- Bends an elastic cord through a right angle in a level plane, inside a simulator's base.
- It lies flat on the sill of a notch in a 12 mm rib. Datum: the pivot's centre, on the sill.
- Pivot: a fixed shoulder screw, 10 mm in diameter, with 25 mm under its head.
- The cord is 14 mm thick. Its centre line passes 30 mm from the pivot, 12 mm above the sill.
- The notch runs 50 mm each way along the rib and is 55 mm high. A twin pulley stands 94 mm away, across the rib.
- Yearly need: 36.
- The cord pulls with 350 N and moves back and forth; the place cannot be reached for greasing.

Out of reach of a grease gun, the pulley has to be its own bearing. Acetal does that: the cord's 350 × √2 = 495 N spreads over a 10.2 mm bore, 24.5 mm long, at 2 MPa.

The height of 24.5 mm leaves 0.5 mm under the screw's head, so the screw can be tightened hard while the pulley still turns. The groove sits at mid-height. It is 15 mm wide, with its floor at 22.5 mm radius, which carries the cord's centre within 0.5 mm of the 30 mm asked.

With 68 mm across the rim, the groove is 11.5 mm deep, so a cord that slackens for a moment stays in. The rim keeps 16 mm from the notch's ends and 26 mm from its twin. It is turned from rod.

The model, in build123d:

```python
"""Guide pulley."""

from build123d import *

ABOVE = (Align.CENTER, Align.CENTER, Align.MIN)
RIB_X = 47
SHEAVE_X = 17
CORD_D = 14
TURN_R = RIB_X - SHEAVE_X
TURN_WIDE = 24.5


def cord_groove(pitch_radius, z):
    with BuildSketch(Plane.XZ) as groove:
        with Locations((pitch_radius + 10, z)):
            SlotCenterToCenter(20, CORD_D + 1)
    revolve(groove.sketch, Axis.Z, mode=Mode.SUBTRACT)


with BuildPart() as pulley:
    Cylinder(TURN_R + 4, TURN_WIDE, align=ABOVE)
    Hole(5.1)
    cord_groove(TURN_R, TURN_WIDE / 2)

result = pulley.part
```
